A thin syringe needle must be guided right down to where it pierces. The foot does this: it rides on a sprung shaft, lands first, stays put while the needle goes on, and pushes the vial off afterwards.

Datum: the needle's line at the foot's landing face, z upward.

- The needle is 0.72 mm thick, 0.47 near its tip. The tip rests at z = 2 and must stay hidden.
- The shaft is 4.96 mm across, 10 mm to the right, and ends at z = 4. It has a flat 1.3 mm in front of its axis and an M2.5 cross thread at z = 8.
- A lug at z = 53 ends the foot's rise, which must be at least 38 mm.
- It lands on vial caps and on an 18 mm nut at up to 200 °C. The nut's top lies 1 mm below a plate with a 23 mm opening. At the plate, side walls stand at x = -12.5 and 15.5.

The spring gives 4 to 5.7 N. 4,000 a year.

The nut's heat decides the material: PPS-GF40 still has about a third of its stiffness there, enough that the arm bends less than 0.02 mm under the spring's 5.7 N, and it moulds small details well.

A nose 8 mm across stands 2 mm below the rest of the foot. It reaches the nut inside the opening while the arm to the shaft passes 1 mm above the plate. The needle's hole is 1.2 mm, with a cone 4 mm wide on top that catches the tip when a syringe is fitted. The tip rests inside the hole.

The hub takes the shaft in a D-shaped socket, 8 mm deep. An M2.5 screw from the front draws the shaft's flat against the socket's flat, so the hole comes back to its line whenever the foot is changed. The spring's 5.7 N at 10 mm offset makes only 57 N mm on this joint.

The hub ends at z = 12, which leaves 41 mm of rise below the lug. The screw's hole is drilled in a jig, which saves a slide in the tool.

The part in CadQuery (millimetres):

```python
"""Needle foot."""

import cadquery as cq

DRAFT = 0.6  # mouldings, degrees
LEAD = 0.5  # the nose's radius is smaller by this at its landing face
FOOT_T = 4
FOOT_HOLE_D = 1.2
FOOT_NOSE_D, FOOT_HEEL, FOOT_HUB_D, FOOT_HUB_Z, FOOT_FLAT, FOOT_SCREW_Z = 8, 2, 8.4, 12, 1.3, 8
FOOT_AT = (10, 0)
FOOT_SHAFT_D = 4.96


def level(z):
    """Sketch in x, y; depth runs up."""
    return cq.Workplane("XY", origin=(0, 0, z))


def turned(*points):
    """A profile in r, z revolved about z."""
    return cq.Workplane("XZ").polyline(points).close().revolve(360, (0, 0, 0), (0, 1, 0))


def foot_socket():
    """D-shaped: the foot's screw draws the shaft's flat against it, and so sets the needle's hole on its line."""
    x, y = FOOT_AT
    depth = FOOT_HUB_Z - FOOT_T
    flat = level(FOOT_T).center(x, y + (3 - FOOT_FLAT) / 2).rect(6, 3 + FOOT_FLAT).extrude(depth)
    return level(FOOT_T).center(x, y).circle((FOOT_SHAFT_D + 0.1) / 2).extrude(depth).intersect(flat)


def foot_hub():
    """A drafted round hub with a flat, square-cornered face for the screw."""
    x, y = FOOT_AT
    height = FOOT_HUB_Z - FOOT_HEEL
    # the round stops short of the screw's face, inside the block
    front = level(FOOT_HEEL - 1).center(x, y - 5.5).rect(12, 4).extrude(height + 2)
    barrel = level(FOOT_HEEL).center(x, y).circle(FOOT_HUB_D / 2).extrude(height, taper=DRAFT).cut(front)
    block = level(FOOT_HEEL).center(x, y - FOOT_HUB_D / 4).rect(6, FOOT_HUB_D / 2).extrude(height, taper=DRAFT)
    return barrel.union(block)


def foot_moulding():
    (x, y), r = FOOT_AT, FOOT_NOSE_D / 2
    return (
        turned((0, 0), (r - LEAD, 0), (r, FOOT_HEEL), (0, FOOT_HEEL))  # the nose lands on the vial's cap or the septum nut
        .union(level(FOOT_HEEL).center(x / 2, y).slot2D(x + FOOT_NOSE_D, FOOT_NOSE_D).extrude(FOOT_T - FOOT_HEEL))
        .union(foot_hub())
        .cut(turned((0, 0), (FOOT_HOLE_D / 2, 0), (FOOT_HOLE_D / 2, FOOT_T - 1.5), (2, FOOT_T), (0, FOOT_T)))  # leads the needle in
        .cut(foot_socket())
    )


screw_hole = (
    cq.Workplane("XZ", origin=(FOOT_AT[0], FOOT_AT[1] - FOOT_HUB_D / 2, FOOT_SCREW_Z))
    .circle(2.7 / 2)
    .extrude(-FOOT_HUB_D / 2)
)

result = foot_moulding().cut(screw_hole)
```
